In a toy rotor drive this gear sits on a small motor and turns a 17-tooth crown wheel, module 0.5 and 20° pressure angle, at 9/17 of the motor's speed. With the motor's face as datum, its 1.0 mm shaft, knurled to 1.1 mm at the end, projects 5 mm; the wheel's axis crosses the shaft's at 8.3 mm, its teeth mesh between 3.45 and 4.15 mm, their roots lie 3.0 mm from the motor's axis and their tips 2.05 mm. A stop takes the first 1.0 mm; the boss round the wheel's lower bush begins at 5.9 mm and stands to 2.4 mm from the motor's axis, and the wheel's hub begins at 6.6 mm. It must carry 1.9 mN m and turn at up to 40,600 rpm, in dry air; 800,000 a year.

The ratio fixes nine teeth. Acetal runs quietly, wears little and holds a press fit, and a moulded gear is the cheap way to 800,000. It is fed by a disc gate on its axis, so it shrinks evenly and stays round at 40,600 rpm.

The tip diameter is 5.6 mm, which leaves 0.2 mm to the wheel's roots. The root diameter is 3.4 mm, leaving 0.35 mm to the wheel's tips.

Torque puts 1.9 / 2.25 = 0.84 N on a tooth. Taken at the tip, on only the 0.7 mm that meshes, it bends a root 0.67 mm thick to about 18 MPa, well within acetal.

The gear is 4 mm long, far more than the mesh needs, because the length grips the shaft. The bore is 0.99 mm, so the knurl bites, and a 45° lead-in starts it straight.

The model, in CadQuery:

```python
"""Pinion. z = 0 is its end toward the motor, 1.3 mm from the motor's face; z runs outward along the shaft."""

import math
import cadquery as cq

MOTOR_SHAFT_D = 1
KNURL_PRESS = 0.01
MODULE = 0.5
PINION_TEETH = 9
PRESSURE_ANGLE = 20
PINION_TIP_R = 2.8
PINION_ROOT_R = 1.7
PINION_TOOTH = 0.82
PINION_L = 4


def involute(r):
    """The point at radius r on the pinion's tooth flank."""
    pitch_r, alpha = MODULE * PINION_TEETH / 2, math.radians(PRESSURE_ANGLE)
    at_r = math.acos(min(1, pitch_r * math.cos(alpha) / r))
    angle = PINION_TOOTH / 2 / pitch_r + math.tan(alpha) - alpha - math.tan(at_r) + at_r
    return r * math.cos(angle), r * math.sin(angle)


def make_pinion():
    base_r = MODULE * PINION_TEETH / 2 * math.cos(math.radians(PRESSURE_ANGLE))
    flank = [involute(r) for r in (PINION_ROOT_R - 0.2, base_r, (base_r + PINION_TIP_R) / 2, PINION_TIP_R)]
    other = [(x, -y) for x, y in flank]
    tooth = (
        cq.Workplane("XY")
        .moveTo(*other[1])
        .lineTo(*other[0])
        .lineTo(*flank[0])
        .lineTo(*flank[1])
        .threePointArc(flank[2], flank[3])
        .lineTo(*other[3])
        .threePointArc(other[2], other[1])
        .close()
        .extrude(PINION_L)
    )
    pinion = (
        cq.Workplane("XY")
        .circle(PINION_ROOT_R)
        .circle((MOTOR_SHAFT_D - KNURL_PRESS) / 2)
        .extrude(PINION_L)
    )
    for i in range(PINION_TEETH):
        pinion = pinion.union(tooth.rotate((0, 0, 0), (0, 0, 1), i * 360 / PINION_TEETH))

    lead_in_r = (MOTOR_SHAFT_D + 0.5) / 2
    lead_in = cq.Solid.makeCone(lead_in_r, lead_in_r - 0.3, 0.3)
    return pinion.cut(cq.Workplane(obj=lead_in))


result = make_pinion()
```
